The back half of a dispenser's hand grip must turn the valve block with it when the user aims the spout. Take X outward from the block's axis and heights from the bottle's rim.

- Valve block: 38 mm diameter, with a round recess 12.2 mm wide and 3 mm deep at height 24.5. An M8 vent thread continues inward from it.
- Vent plug: M8 shank through this shell; head 17.5 mm diameter seated at X 26.8.
- Front half: meets at the axis plane; holes 1.8 mm wide, 3.5 deep at Y ±22.8, heights 8.5 and 39.
- Below: a nut with its top at 3 and a lip 48.4 mm diameter up to 5.5.
- Above: a ring 53 mm in diameter, with a skirt bore of 48.6 from height 47 up and a hub of 39.8.
- Aiming takes 0.7 N m about the axis.
- Acid vapour, ethanol, 15 to 40 °C; 3,000 a year.

The torque needs a positive key, since two smooth round parts would slip. A hollow boss inside the shell, tapering to about 12.1 mm in diameter, enters the block's recess by its full 3 mm. At 17.5 mm from the axis, 0.7 N m becomes 40 N. Round the 8.5 mm vent hole the boss has about 60 mm², so the shear is about 0.7 MPa.

Outside, a pad of about 19 mm diameter stands out to X 26.8 and gives the vent plug's head a flat seat. Screwing the plug in pulls the boss home.

I mould the shell in polypropylene with a 2 mm wall, 53 mm outside. It parts at the seam, and boss, hole and pad all lie along the draw with draft. Four pegs, 1.9 mm in diameter and 3.2 long, press into the other half's 1.8 mm holes and stand on bands that hug the block.

The foot slips over the nut's lip. A 48.2 mm rim, 3 mm high, fits inside the upper ring, and 3 mm finger dents match the grip.

The part in build123d (millimetres):

```python
"""Rear shell. Drawn on +X like the front shell, and turned round in the product."""

from build123d import *

WALL, DRAFT = 2, 1
TIGHT = 0.1
BLOCK_D = 38
PORT_Z = 24.5
VENT_M = 8
DOWEL_D, DOWEL_L = 12.2, 3  # the rear shell's boss keys the shells to the block
SHELL_D, SHELL_Z, SHELL_TOP, SEAM = 53, 3.3, 46.5, 0.15
RIM_D, RIM_H, RING_HUB_D = 48.2, 3, 40  # the shells' rim inside the safety ring
DENT_DEPTH, DENT_R, DENT_SWEEP = 3, 19, 110
PEG_D, PEG_L, PEG_Y, PEG_ZS = 1.8, 3.2, 22.8, (8.5, 39)
VENT_D = 17.5
VENT_X = 26.8


def section(points, plane=Plane.XZ):
    """A flat face through the points."""
    return plane * Face(Wire.make_polygon(points))


def spin(points, mode=Mode.ADD):
    """Revolves a closed contour of (diameter, height) about Z."""
    revolve(section([(d / 2, z) for d, z in points]), Axis.Z, mode=mode)


def solid(points):
    """Closes a contour on its axis."""
    return [(0, points[0][1]), *points, (0, points[-1][1])]


def rod(d, start, end, plane=Plane.XY, taper=0, mode=Mode.ADD):
    """A round bar or hole along the plane's normal; with taper it narrows toward its end."""
    disc = Face(Wire.make_circle(d / 2, plane.offset(start)))
    extrude(disc, abs(end - start), dir=plane.z_dir * (1 if end > start else -1), taper=taper, mode=mode)


def along_x(z, x=0, y=0, way=1):
    return Plane((x, y, z), x_dir=(0, 1, 0), z_dir=(way, 0, 0))


def dents(inset=0):
    """The finger dents in both sides of the shells."""
    centre = SHELL_D / 2 - DENT_DEPTH + DENT_R
    with BuildPart() as p:
        with Locations((0, centre - DENT_SWEEP - DENT_R, PORT_Z)):
            Torus(DENT_SWEEP + DENT_R, DENT_R + inset, major_angle=20, rotation=(0, 0, 80), align=None)
        mirror(about=Plane.XZ)
    return p.part


def shell_room():
    """The room inside the shells and their rim; the deck between closes round the safety ring's hub."""
    with BuildPart() as p:
        spin(solid([(SHELL_D - 2 * WALL, 0), (SHELL_D - 2 * WALL, SHELL_TOP - 2.6), (RING_HUB_D + 0.6, SHELL_TOP - 2),
                    (RING_HUB_D + 0.6, SHELL_TOP), (RIM_D - 2 * WALL, SHELL_TOP + 0.2), (RIM_D - 2 * WALL, SHELL_TOP + RIM_H + 1)]))
        add(dents(WALL), mode=Mode.SUBTRACT)
    return p.part


def shell_half(*outside):
    """The half on +X, with the pads for the pegs."""
    with BuildPart() as p:
        spin(solid([(SHELL_D - 2 * WALL, SHELL_Z), (SHELL_D, SHELL_Z + 0.2), (SHELL_D, SHELL_TOP - 2), (SHELL_D - 2.6, SHELL_TOP - 0.4),
                    (RIM_D, SHELL_TOP - 0.3), (RIM_D - 0.1, SHELL_TOP + RIM_H), (RING_HUB_D, SHELL_TOP + RIM_H + 0.4)]))
        add(outside)
        add([shell_room(), dents()], mode=Mode.SUBTRACT)
        split(bisect_by=Plane.YZ.offset(SEAM))
        add(peg_pads())
    return p.part


def peg_pads():
    # Two bands inside the wall, which widen at the seam to hug the block and carry the pegs
    with BuildPart() as p:
        for z in PEG_ZS:
            spin([(BLOCK_D, z - 1.1), (SHELL_D - WALL, z - 2.2), (SHELL_D - WALL, z + 2.2), (BLOCK_D, z + 1.1)])
        with BuildSketch():
            Circle(SHELL_D / 2 - WALL - 0.4)
            Trapezoid(BLOCK_D + 0.4, SHELL_D / 2, 90 - DRAFT, rotation=-90, align=(Align.CENTER, Align.MIN), mode=Mode.INTERSECT)
        extrude(amount=SHELL_TOP, mode=Mode.SUBTRACT)
        split(bisect_by=Plane.YZ)
    return p.part


PEGS = [along_x(z, y=side * PEG_Y) for side in (-1, 1) for z in PEG_ZS]

port = along_x(PORT_Z)
with BuildPart() as boss:
    rod(VENT_D + 1.5, 22, VENT_X, port, DRAFT)
with BuildPart() as p:
    add(shell_half(boss.part))
    rod(DOWEL_D + 0.05, 25, BLOCK_D / 2 - DOWEL_L, port, 0.6)
    rod(VENT_M + 0.5, BLOCK_D / 2 - DOWEL_L, VENT_X, port, DRAFT, Mode.SUBTRACT)
    for peg in PEGS:
        rod(PEG_D + TIGHT, 0, -PEG_L, peg)

result = p.part
```
